Between the copper and the steel of a 380 V motor winding, each slot needs insulation that survives class F temperatures and a needle laying 1.5 mm wire. The slot is 80 mm long and lies between two 14 mm wide teeth set 30° apart. Measured from the motor axis along each tooth, its flanks run from 53 to 72 mm, where the floor begins; corner radii are 1 mm. The floor runs square to each tooth, so its halves meet in a shallow V midway, 74.5 mm from the axis. The winding starts at 53.6 mm along the tooth. Toward the bore, pole shoes slope back at 30° and leave a 3.6 mm mouth. Moulded insulators cap the tooth ends and rise 4 mm, with 1 mm rounded edges. The surface path from wire to steel should exceed 3 mm. With twelve slots per motor, 72,000 are needed a year.

One piece per slot avoids seams beside the wire. I cut it from 0.25 mm polyester laminate, film between two fleeces for class F, and crease it hot to the slot's shape. The thin sheet takes little room from the copper.

It lines the floor, both flanks and the backs of both shoes. The legs on the shoes are 5.2 mm long and end just short of the slot's mouth, so the needle's way stays open and the wire cannot reach the steel round the edge by a short path: from the first turns, at 53.6 mm, it is 3.0 mm to the leg's tip and 0.25 mm round it, 3.2 mm in all.

Lengthwise it measures 86 mm and stands 3 mm out at each end. With the film's own thickness that makes a surface path of 3.25 mm, and it still stays below the insulators' 4 mm crowns, so the end turns bend over moulded plastic and not over the film's edge. The bends follow the slot's 1 mm corners.

The model, in OpenSCAD:

```openscad
// Slot liner. Lines a whole slot in one piece, from lip to lip; z = 0 is its middle.

$fn = 96;

STACK_L = 80;
TEETH = 12;
TOOTH_W = 14;
SHOE_X = 53;
YOKE_X = 72;
SHOE_SLOPE = 30;
SLOT_R = 1;
// at the slot's ends and at its mouth, the way from wire to iron is over 3
FILM = 0.25;
FILM_OVER = 3;
FILM_LEG = 5.2;

TOOTH_ANGLE = 360 / TEETH;

function polar(radius, angle) = radius * [cos(angle), sin(angle)];

// A corner [x, y] turned about the origin.
function turned_by(point, angle) =
    let (c = cos(angle), s = sin(angle))
    [point.x * c - point.y * s, point.x * s + point.y * c];

function reversed(points) = [for (i = [len(points) - 1 : -1 : 0]) points[i]];

// The arc that rounds corner p of a counterclockwise line from a to b.
function arc(a, p, b, r) =
    let (
        u = (p - a) / norm(p - a),
        v = (b - p) / norm(b - p),
        turn = atan2(cross(u, v), u * v),
        centre = p - u * r * tan(turn / 2) + r * [-u.y, u.x],
        start = atan2(u.y, u.x) - 90,
        steps = ceil($fn * turn / 360)
    )
    [for (i = [0 : steps]) centre + polar(r, start + turn * i / steps)];

// An open line with all corners between its two ends rounded.
function rounded(corners, r) =
    let (last = len(corners) - 1)
    [
        corners[0],
        for (i = [1 : last - 1]) each arc(corners[i - 1], corners[i], corners[i + 1], r),
        corners[last]
    ];

// A point on the back of a pole shoe, this far from the tooth's flank.
function on_shoe(length) =
    [SHOE_X - length * sin(SHOE_SLOPE), TOOTH_W / 2 + length * cos(SHOE_SLOPE)];

// Line along shoe, flank and yoke of the slot that lies on the x axis, this far off the iron.
function film_line(off) =
    let (
        half = TOOTH_ANGLE / 2,
        flank = TOOTH_W / 2 + off,
        corners = [
            on_shoe(FILM_LEG) + polar(off, SHOE_SLOPE),
            [SHOE_X + off * tan(45 - SHOE_SLOPE / 2), flank],
            [YOKE_X - off, flank]
        ],
        side = [for (c = corners) turned_by(c, -half)]
    )
    rounded([
        each side,
        [(YOKE_X - off) / cos(half), 0],
        for (c = reversed(side)) [c.x, -c.y]
    ], SLOT_R - off);

module liner() {
    linear_extrude(height = STACK_L + 2 * FILM_OVER, center = true)
        polygon(concat(film_line(0), reversed(film_line(FILM))));
}

liner();
```
